This arm carries a hardness stand's moving parts on a Ø18.94 mm column. From the spindle's axis (rear positive) and the arm's mid-height, it takes two Ø14 × 10 mm bushes with outer ends at ±20; a Ø4 pin at −19 reaching down to height −9; a Ø18.92 lifter at 18.5, sliding 17 mm up from a floor at −16; an M10 × 0.75 plug with a 3.8 mm stem, from below at 15; a cross shaft at 43, height 0, Ø11.95 then Ø7.95, with 30.4 mm between shoulder and clip; on it a 9.2 mm thick finger reaching 21.8 mm, stopped by a roof at height 13; the column at 80, gripped by an M8 × 32 stud with a 1.6 mm washer. It bears 100 N down at its front, 810 N on the lifter's floor and 2.6 kN on the roof; 1,000 a year, indoors.

The shaft sets the width at 30 mm, with 0.4 mm of end play, and the bushes set the height at 40 mm. I mill the 140 mm long arm from 6061-T6 bar and anodise it. The upright bores are cut from above in one set-up, so spindle, lifter and column stay parallel.

The finger works in a pocket 10 mm wide, open below so that it can be put in, with 7 mm of metal left above as its roof. The pocket breaks into the lifter's bore to let the finger reach the lifter. Only 2 mm of wall stays between that bore and the front bushes' bore, the price of a lifter close to the spindle.

Behind the column a 4 mm slit makes two 13 mm jaws. The stud crosses them 21 mm behind the column's axis, passes freely through one and threads into the whole of the other. The pin's hole is 4.7 mm wide, so the pin guides without binding.

The model, in CadQuery:

```python
"""Arm."""

import cadquery as cq

EDGE = 0.5  # usual chamfer
THROAT = 80
COLUMN_BORE = 19
M8_CLEAR = 9
ARM_W, ARM_L, ARM_H, ARM_FRONT, ARM_CORNER = 30, 140, 40, -28, 0.8
GUIDE_Y, LIFTER_Y, SHAFT_Y, CLAMP_Y = -19, 18.5, 43, 101
SLIT, CLAMP_M = 4, 8
GUIDE_MOUTH = 5.7
GUIDE_HOLE, GUIDE_DEPTH = 4.7, 31
BUSH_D = 14
LIFTER_BORE = 19
LIFTER_FLOOR = -16
SPRING_Y = -3.5
PLUG_M = 10
POCKET_W, POCKET_FROM, POCKET_TO, ROOF = 10, 27, 60, 13
SHAFT_BORE = 12
TAIL_BORE = 8

arm = (
    cq.Workplane("XY", origin=(0, ARM_FRONT + ARM_L / 2, 0))
    .box(ARM_W, ARM_L, ARM_H)
    .edges("|Z")
    .fillet(ARM_CORNER)
    .faces(">Z")
    .workplane(origin=(0, 0, 0))
    .hole(BUSH_D)
    .faces("<Z or >Z")
    .edges()
    .chamfer(EDGE)
)

slit = (
    cq.Workplane("XY")
    .box(SLIT, ARM_L, ARM_H, centered=(True, False, True))
    .translate((0, THROAT, 0))
)
arm = (
    arm.faces(">Z")
    .workplane(origin=(0, 0, 0))
    .pushPoints([(0, THROAT)])
    .hole(COLUMN_BORE)
    .cut(slit)
)

arm = (
    arm.faces(">Z")
    .workplane(origin=(0, 0, 0))
    .pushPoints([(0, GUIDE_Y)])
    .cskHole(GUIDE_HOLE, GUIDE_MOUTH, 90, GUIDE_DEPTH)
)
arm = (
    arm.faces(">Z")
    .workplane(origin=(0, 0, 0))
    .pushPoints([(0, LIFTER_Y)])
    .cskHole(LIFTER_BORE, LIFTER_BORE + 2 * EDGE, 90, ARM_H / 2 - LIFTER_FLOOR)
)
arm = (
    arm.faces(">Z")
    .workplane(origin=(0, 0, 0))
    .pushPoints([(0, LIFTER_Y + SPRING_Y)])
    .hole(PLUG_M)
)

pocket = (
    cq.Workplane("XY", origin=(0, (POCKET_FROM + POCKET_TO) / 2, ROOF))
    .slot2D(POCKET_TO - POCKET_FROM + POCKET_W, POCKET_W, 90)
    .extrude(-ARM_H)
)
arm = arm.cut(pocket)

arm = (
    arm.faces(">X")
    .workplane(origin=(0, 0, 0))
    .pushPoints([(SHAFT_Y, 0)])
    .hole(TAIL_BORE)
)
arm = (
    arm.faces(">X")
    .workplane(origin=(0, 0, 0))
    .pushPoints([(SHAFT_Y, 0)])
    .cskHole(SHAFT_BORE, SHAFT_BORE + 2 * EDGE, 90, ARM_W / 2)
)
arm = (
    arm.faces(">X")
    .workplane(origin=(0, 0, 0))
    .pushPoints([(CLAMP_Y, 0)])
    .hole(CLAMP_M)
)
arm = (
    arm.faces(">X")
    .workplane(origin=(0, 0, 0))
    .pushPoints([(CLAMP_Y, 0)])
    .hole(M8_CLEAR, ARM_W / 2)
)

result = arm
```
